The cable harness of a robot crosses the hollow underside of its iron base. Close that underside so that nothing gets at the cables from below.

Datum is the floor. The base has a machined ring facing down, 7 mm above the floor, from 320 to 346 mm radius about the centre. Six M6 threads sit in it at 333 mm radius, evenly spaced. Nothing may touch the floor, since the base has to stand on its own soles.

The harness hangs clear, so the piece carries only its own weight. Water that gets in may drain at the edge; no seal is wanted. It is fitted from below before the robot is set down, and is seldom removed. Wet floors and cleaning agents are normal. 1,200 a year.

Height is the tight dimension: sheet and screw heads together must stay within 7 mm. Button-head M6 screws stand 3.3 mm high. With a sheet of 2.28 mm, 1.4 mm remains above the floor.

The cover is a plain disc of 688 mm, which fills the ring to 2 mm from its edge. Held at the screws, it sags by roughly 0.6 mm under its own weight, so it needs no ribs or beads.

Six 7 mm holes on the 333 mm radius leave the M6 screws half a millimetre all round, enough for a large cast base. The holes are evenly spaced, so the disc fits in any of six positions and either way up.

DC01 sheet is cut by laser, outline and holes in one go, with no forming. Powder coating guards it against the wet floor.

The model, in CadQuery:

```python
"""Base cover. z = 0 is the face against the base's ring, 7 mm above the floor; z points down."""

import cadquery as cq

COVER_R = 344
COVER_SHEET = 2.28

result = (
    cq.Workplane("XY")
    .circle(COVER_R)
    .extrude(COVER_SHEET)
    .faces(">Z")
    .workplane(origin=(0, 0, COVER_SHEET))
    .polarArray(333, 30, 360, 6)
    .hole(7)
)
```
